This panel closes the right side of a robot's tub and holds a drive leg that pries at it with 410 N m. y is back from the drive axle, z up from the ground.

It spans y −110 to 1,118 and stands on the floor's edge at z 485.2. It comes down from above over two 50 square tubes at y 262 and 895, whose tops are at z 513 and whose corners are rounded to 6.

Reducer: shaft collar 36 at (133, 556.4), four M8 on a 100 circle, at 45°. Leg: M12 at (54.5, 564), (73.8, 614.4), (196.4, 509.5), (215.7, 559.9). A 12.7 plate backs both. A 3.04 bulkhead across the tub, at y 33.9 to 37, is welded to that plate and to the panel and takes the 410 N m.

80 fans: (−10, 620) and (360, 726), M4 screws 71.5 apart. A brace: M6 at y 484 and 858, z 717 and 744.

The hood's inside is at z 777.5 from y 300 to 899, then falls 15.3° forward and 20° rearward. Inside, its edge along each flank is rounded to 14. A trim with a bulb 5.7 high is clipped on the two slopes of the panel's edge, and the hood rests on it. We build 40 yearly, for outdoor use.

The leg and the reducer bear hardest on this panel and have a 12.7 plate behind them. The plate alone would not do: it is 196 long, and above and below it the sheet yields at about 2 × 196 × 3.04² / 6 × 235 = 142 N m. The bulkhead welded to the plate takes the 410 N m, so 3.04 S235 sheet is enough. It stays flat: one laser cut, brushed edges, no folds, then powder coat after welding.

Two notches 50.4 wide are open at the foot, because the panel has to drop over tubes that are already in place. Their upper corners have a radius of 5.

The top edge follows the hood, level in the middle and sloping at both ends. Square to the edge this leaves 5.7 to 5.9 on the slopes, where the trim sits. The hood's rounded edge dips lower there and squeezes the bulb by about 1 next to the level part, down to a bare touch at the nose. The level middle carries no trim: clipped 7 deep, it would run into the upper fan.

The fan windows are 70 square with corners of 12 radius. The fan screws sit just outside those corners. A sharp corner would break into their holes, while the radius leaves nearly 4 of metal.

The shaft passes a 46 hole with 5 clear all round. The leg's screws have 13.5 holes, the reducer's 9.

The part in CadQuery (millimetres):

```python
"""Right panel. In machine y and z, its outer face at z = T3."""

import math
import cadquery as cq

T2 = 1.9
T3 = 3.04
T5 = 4.76
T6 = 6.35
FOLD_R = {T2: 2.5, T3: 3.2, T5: 7, T6: 8}
CLEAR = {3: 3.4, 4: 4.5, 5: 5.5, 6: 6.6, 8: 9, 10: 11, 12: 13.5, 16: 16.5, 20: 20.5}
NOSE = -200
TAIL = 1118
NOSE_CORNER = 90
FLOOR = 460
PANEL_FOOT = 485.2
FLOOR_TOP = FLOOR + T3
CROSS_TUBE = 50
CROSS_Y = (262, 895)
CROSS_Z = FLOOR_TOP + CROSS_TUBE / 2
FANS = [(-10, 620), (360, 726)]
FAN_PITCH = 71.5
FAN_WINDOW = 70
BRACE_Y = (484, 858)
BRACE_BOLTS = (717, 744)
HOOD_WALL = 3.5
ROOF, RIDGE_FRONT, RIDGE_REAR, NOSE_SLOPE, TAIL_SLOPE = 781, 300, 899, 15.3, 20
TYRE_R = 210
LEG_TILT = 21
CHAIN_CENTRES = 371
LEG_BOLTS = [(u, s) for u in (-76, 76) for s in (350, 404)]
REDUCER_PCD = 100


def sin(a):
    return math.sin(math.radians(a))


def cos(a):
    return math.cos(math.radians(a))


def tan(a):
    return math.tan(math.radians(a))


def polar(r, a, about=(0, 0)):
    return about[0] + r * cos(a), about[1] + r * sin(a)


def bolt_circle(pcd, count=4, start=45, about=(0, 0)):
    return [polar(pcd / 2, start + k * 360 / count, about) for k in range(count)]


def setback(t, angle=90):
    """From the outer corner of a fold to where its radius begins."""
    return (FOLD_R[t] + t) * tan(angle / 2)


def roof(y):
    """Height of the hood's outer face."""
    return ROOF - max(0, (RIDGE_FRONT - y) * tan(NOSE_SLOPE), (y - RIDGE_REAR) * tan(TAIL_SLOPE))


def on_leg(u, s):
    """Machine y and z of a point of the right leg."""
    return u * cos(LEG_TILT) + s * sin(LEG_TILT), TYRE_R - u * sin(LEG_TILT) + s * cos(LEG_TILT)


SHAFT_AT = on_leg(0, CHAIN_CENTRES)
EDGE_DROP = HOOD_WALL + setback(T3)

front, top, notch = NOSE + NOSE_CORNER, ROOF - EDGE_DROP, CROSS_TUBE / 2 + 0.2
notch_top = CROSS_Z + notch
notches = [c for y in CROSS_Y for c in ((y - notch, PANEL_FOOT), (y - notch, notch_top), (y + notch, notch_top), (y + notch, PANEL_FOOT))]

panel = (
    cq.Workplane("XY")
    .polyline([(front, PANEL_FOOT), *notches, (TAIL, PANEL_FOOT), (TAIL, roof(TAIL) - EDGE_DROP), (RIDGE_REAR, top), (RIDGE_FRONT, top), (front, roof(front) - EDGE_DROP)])
    .close()
    .extrude(T3)
)
panel = panel.edges("|Z").edges(cq.selectors.BoxSelector((front, notch_top - 1, -1), (TAIL, notch_top + 1, T3 + 1))).fillet(5)
panel = panel.edges("|Z").edges("<X").edges(">Y").fillet(3)

windows = cq.Workplane("XY").pushPoints(FANS).rect(FAN_WINDOW, FAN_WINDOW).extrude(T3).edges("|Z").fillet(12)

result = (
    panel.cut(windows)
    .faces(">Z")
    .workplane(origin=(0, 0, T3))
    .pushPoints([spot for fan in FANS for spot in bolt_circle(FAN_PITCH * 2**0.5, about=fan)])
    .hole(CLEAR[4])
    .pushPoints([(y, z) for y in BRACE_Y for z in BRACE_BOLTS])
    .hole(CLEAR[6])
    .pushPoints([SHAFT_AT])
    .hole(46)
    .pushPoints(bolt_circle(REDUCER_PCD, about=SHAFT_AT))
    .hole(CLEAR[8])
    .pushPoints([on_leg(*b) for b in LEG_BOLTS])
    .hole(CLEAR[12])
)
```
